The top of a robot's helmet covers a lidar and closes the head from above. Heights are from the neck's nodding axis. A sensor plate lies with its top at 117 mm and carries the lidar, 65 mm square, centred 38 mm behind the axis and reaching up to 147 mm. The plate has screw holes 28 and 64 mm behind the axis, 42 mm to each side, with sleeves on them that end at 149 mm. Screws come up through these and reach 10 mm further. Side trims and a face ring are glued on below: the seam runs at 128 mm over the brow, about 160 at the sides and about 135 at the rear. Where they meet, the head is 150 mm wide at 135 mm and 116 mm at 165 mm. A depth camera looks out through the face opening: its top is at 136 mm, and its lenses are at 123.5 mm, 51.5 mm ahead of the axis and up to 32 mm to each side. The helmet must leave each lens its view of 87 by 58 degrees. A panel round the lenses reaches up to 146 mm inside the dome. It takes bumps indoors and must show no screws from above. 200 a year.

No screw may show, so the dome is fixed from below. Four posts inside it come down to the sleeves at 149 mm, with 2.3 mm holes for thread-forming screws, 14 mm deep in the rear two and 25 mm in the front two. They stand 42 mm to each side, outside the lidar's 32.5 mm. The dome is higher over the front two: with 14 mm holes they would be solid for 12 mm above them and meet the dome 6 mm thick, which would sink and show on the outside. At 25 mm the holes reach up to the wall and leave about 3.6 mm of it.

The piece is moulded in PC-ABS and painted black. Everything above the seam lies over the head's widest level, so the dome narrows all the way up and leaves a plain two-part tool that opens vertically. The posts point the same way and have a little draft. That keeps the tool cheap enough for 600 pieces in three years.

The wall is 3.2 mm, for bumps, and grows to 4 mm at the peak. A flat roof of the room inside at 184 mm would leave only about 2 mm in a ring round the peak, where it meets the room's sides. So from 179 mm up the inside has the shape of the dome itself, 4 mm lower. The dome's top is at 192 mm, well clear of the lidar. The peak is hollow right up to this wall, because a solid tip there would sink as it cools. The front is cut off at 128 mm, with the face opening arched up into it to 142 mm, which leaves the camera its view: the upper outer corner of an end lens's view leaves the dome 42 mm to the side at 129 mm, and the opening there reaches up to 131 mm.

The part in CadQuery (millimetres):

```python
"""Crown."""

import math
import cadquery as cq

EDGE_DRAFT = 0.6  # degrees

HEAD_ROWS = [(-24, -40, 48, -39, 39, 2.6), (2, -68, 92, -50, 50, 2.4), (24, -88, 102, -58, 58, 2.3), (62, -110, 97, -72, 72, 2.3), (98, -126, 87, -79, 79, 2.3),
             (135, -113, 69, -75, 75, 2.3), (165, -88, 45, -58, 58, 2.2), (184, -60, 16, -34, 34, 2.1), (191, -38, -10, -13, 13, 2), (192, -28, -20, -4, 4, 2)]
HEAD_WALL, BROW_Z = 3.2, 128
PEAK_Z, PEAK_WALL = 179, 4  # from this level up the inside follows the dome, so far below it
TRIM_TOP = [(92, 8, 0), (66, 92, 120), (28, 152, 70), (-40, 164, 120), (-140, 126, 0)]
FACE_WINDOW = [(-22, 24, 20), (22, 24, 20), (50, 84, 70), (44, 142, 26), (-44, 142, 26), (-50, 84, 70)]
HEAD_DECK = (114, 117)
CROWN_SPACER = 32
CROWN_SCREWS = [(x, y) for x in (-64, -28) for y in (-42, 42)]
FAR = 400


def outline(work, *points):
    """A polygon through (u, v) or (u, v, corner radius)."""
    corners = []
    for k, p in enumerate(points):
        here = cq.Vector(*p[:2])
        if len(p) < 3 or not p[2]:
            corners.append([here])
            continue
        a, b = ((cq.Vector(*q[:2]) - here).normalized() for q in (points[k - 1], points[(k + 1) % len(points)]))
        half = math.acos(a.dot(b)) / 2
        corners.append([here + a * (p[2] / math.tan(half)), here + (a + b).normalized() * (p[2] / math.sin(half) - p[2]), here + b * (p[2] / math.tan(half))])
    last = corners[0][-1]
    work = work.moveTo(last.x, last.y)
    for corner in corners[1:] + corners[:1]:
        if (corner[0] - last).Length > 1e-6:
            work = work.lineTo(corner[0].x, corner[0].y)
        if len(corner) == 3:
            work = work.threePointArc(corner[1].toTuple()[:2], corner[2].toTuple()[:2])
        last = corner[-1]
    return work.close()


def section(z, x0, x1, y0, y1, n):
    """A superellipse at height z. n: 2 an ellipse, 3 full, 6 nearly square."""
    x, y, edges = (x0 + x1) / 2, (y0 + y1) / 2, []
    for high in (y1 - y, y0 - y):
        turns = [k * math.pi / 400 for k in range(401)]
        rise = [abs(math.sin(t)) ** (2 / n) if 0 < k < 400 else 0 for k, t in enumerate(turns)]
        fine = [(x + (x1 - x) * math.copysign(abs(math.cos(t)) ** (2 / n), math.cos(t)), y + high * r) for t, r in zip(turns, rise)]
        run = [0]
        for a, b in zip(fine, fine[1:]):
            run.append(run[-1] + math.dist(a, b))
        inner = []
        for k in range(1, 12):
            s = run[-1] * k / 12
            i = max(j for j, r in enumerate(run) if r <= s)
            inner.append([a + (b - a) * (s - run[i]) / (run[i + 1] - run[i]) for a, b in zip(fine[i], fine[i + 1])])
        ways = [cq.Vector(0, math.copysign(run[-1] / 12, way * high), 0) for way in (1, -1)]
        edges.append(cq.Edge.makeSpline([cq.Vector(*p, z) for p in (fine[0], *inner, fine[-1])], tangents=ways, parameters=list(range(13)), scale=False))
    return cq.Wire.assembleEdges(edges)


def even(rows):
    """Rows at even steps, on curves that pass through the given ones and never overshoot them."""
    steps = [math.hypot(b[0] - a[0], max(abs(v - u) for u, v in zip(a[1:5], b[1:5]))) for a, b in zip(rows, rows[1:])]
    rates = [[(v - u) / h for u, v in zip(a, b)] for a, b, h in zip(rows, rows[1:], steps)]
    slopes = [rates[0], *([2 * p * q / (p + q) if p * q > 0 else 0 for p, q in zip(a, b)] for a, b in zip(rates, rates[1:])), rates[-1]]
    out, count = [], min(max(round(sum(steps) / 16), 8), 30)
    for i in range(count):
        s, k = i * sum(steps) / (count - 1), 0
        while k < len(steps) - 1 and s > steps[k]:
            s, k = s - steps[k], k + 1
        t, h = s / steps[k], steps[k]
        out.append([(1 + 2 * t) * (1 - t) ** 2 * a + t * (1 - t) ** 2 * h * p + t * t * (3 - 2 * t) * b + t * t * (t - 1) * h * q
                    for a, b, p, q in zip(rows[k], rows[k + 1], slopes[k], slopes[k + 1])])
    return out


def body(rows, wall=0.0, past=(1, 1)):
    """A smooth solid through the rows; with wall, the room inside it, which runs past the lower and the upper end."""
    if wall:
        near = [(rows[max(k - 1, 0)], rows[min(k + 1, len(rows) - 1)]) for k in range(len(rows))]
        rows = [[r[0], *(r[i] + wall * math.hypot(1, (b[i] - a[i]) / (b[0] - a[0])) * (1 if i % 2 else -1) for i in range(1, 5)), r[5]] for r, (a, b) in zip(rows, near)]
        rows[0][0] -= past[0]
        rows[-1][0] += past[1]
    return cq.Workplane(obj=cq.Solid.makeLoft([section(*r) for r in even(rows)]))


def over(level):
    """All the space above a level."""
    return cq.Workplane("XY", origin=(0, 0, level)).box(2 * FAR, 2 * FAR, FAR, centered=(True, True, False))


def blind_posts(part, points, seat, far, core, deep):
    """Posts on a shell's inside for thread-forming screws"""
    long = far - seat
    for x, y in points:
        cone = cq.Solid.makeCone(5.6 / 2, 5.6 / 2 + long * math.tan(math.radians(EDGE_DRAFT)), long, cq.Vector(x, y, seat))
        part = part.union(cq.Workplane(obj=cone).intersect(core))
    return part.cut(cq.Workplane("XY", origin=(0, 0, seat)).pushPoints(points).circle(2.3 / 2).extrude(deep))


# Ends below the peak, which has a hollow of its own: further up, its sides come too near the dome.
head_room = body(HEAD_ROWS[:-2], HEAD_WALL, past=(1, 0)).cut(over(PEAK_Z))
head_core = body(HEAD_ROWS[:-2], HEAD_WALL / 2, past=(0, 2))

face_window = outline(cq.Workplane("YZ", origin=(30, 0, 0)), *FACE_WINDOW).extrude(FAR - 30)
above = outline(cq.Workplane("XZ"), *TRIM_TOP, (-140, 220), (130, 220), (130, TRIM_TOP[0][1])).extrude(FAR, both=True)
brow = cq.Workplane("XY").box(FAR, 2 * FAR, BROW_Z, centered=(False, True, False))
peak = body(HEAD_ROWS).translate((0, 0, -PEAK_WALL)).intersect(over(PEAK_Z - 0.2))  # hollow of the peak

crown = body(HEAD_ROWS).cut(head_room).cut(face_window).intersect(above).cut(brow).cut(peak)
for points, deep in ((CROWN_SCREWS[:2], 14), (CROWN_SCREWS[2:], 25)):  # rear and front; each hole reaches up to the wall, so that the dome doesn't sink there
    crown = blind_posts(crown, points, HEAD_DECK[1] + CROWN_SPACER, 200, head_core, deep)

result = crown
```
